A robot's elbow turns on a cross shaft in two bored ears. One ear is closed on the outside by this part, which also holds the bearing in.

From the ear's machined outer face, 197 mm across:
- the bore is 125 mm;
- the bearing's outer ring, also 125 mm, lies 6 mm inside, level with the shaft's end;
- six M6 threads, 14 mm deep, stand on a 154 mm circle.

It must hold the outer ring against 6 kN of side load when the swing brakes, touch neither the inner ring nor the shaft, keep dust out, and let the bearing be greased from outside through an M6 nipple. Yearly need: 200.

Only the bearing's outer ring may be touched, so the cap has a ring-shaped spigot. It is 124.9 mm outside and 118 mm inside, and is turned 7 mm long, to reach 6 mm into the bore once it is faced. Inside it a recess, then 7 mm deep, keeps the cap off the shaft and holds grease.

The plate is 180 mm across and 10 mm thick, which covers the screw circle with 13 mm outside it. Six M6 screws share 6 kN, or 1 kN each. Their heads are sunk 6 mm, leaving 4 mm of steel under them. Liquid gasket between plate and ear keeps dust out.

The nipple's thread is 40 mm off centre and opens into the recess. Every main surface is round, so the cap is turned from a sawn slug of C45, then drilled and counterbored. The spigot's end is faced to suit the bearing at assembly. A spigot just 6 mm long would leave a gap where the ring lies deeper, so it has 1 mm of stock. Facing that off takes the 0.8 mm chamfers with it, so the edges are broken again afterwards.

The part in CadQuery (millimetres):

```python
"""Elbow cap."""

import cadquery as cq

LEAD_IN = 0.8
CLEAR = {6: 6.6}
HEAD_D = {6: 10}
FORK_IN = 105
FORK_OUT = 160
CAP_T = 10
SLEEVE_PLAY = 0.1
SPIGOT_STOCK = 1  # faced off at assembly to suit the bearing; the edges are broken again after it
ELBOW = {"d": 80, "outer": 125, "width": 34, "cap": 180, "circle": 154, "screws": 6}  # NCF 3016

ELBOW_BEARING = FORK_IN + 15
ELBOW_END = ELBOW_BEARING + ELBOW["width"]
spigot = FORK_OUT - ELBOW_END + SPIGOT_STOCK

# z = 0 is the cap's outer face, and the ear's face lies at z = CAP_T; the spigot enters the bearing's seat.
cap = (
    cq.Workplane("XY")
    .circle(ELBOW["cap"] / 2)
    .extrude(CAP_T)
    .edges("%CIRCLE")
    .chamfer(LEAD_IN)
    .faces(">Z")
    .workplane(origin=(0, 0, 0))
    .circle((ELBOW["outer"] - SLEEVE_PLAY) / 2)
    .extrude(spigot)
    .faces(">Z")
    .workplane(origin=(0, 0, 0))
    .circle((ELBOW["outer"] - 7) / 2)
    .cutBlind(-(spigot + 1))
    .faces(">Z")
    .edges()
    .chamfer(LEAD_IN)
)

# screws
cap = (
    cap.faces("<Z")
    .workplane(origin=(0, 0, 0))
    .polarArray(ELBOW["circle"] / 2, 180 / ELBOW["screws"], 360, ELBOW["screws"])
    .cboreHole(CLEAR[6], HEAD_D[6] + 1, 6)
)

# grease nipple, on the cap's outer face; it is not sunk in this one
cap = (
    cap.faces("<Z")
    .workplane(origin=(0, 0, 0))
    .pushPoints([(-ELBOW["d"] / 2, 0)])
    .hole(6)
)

result = cap
```
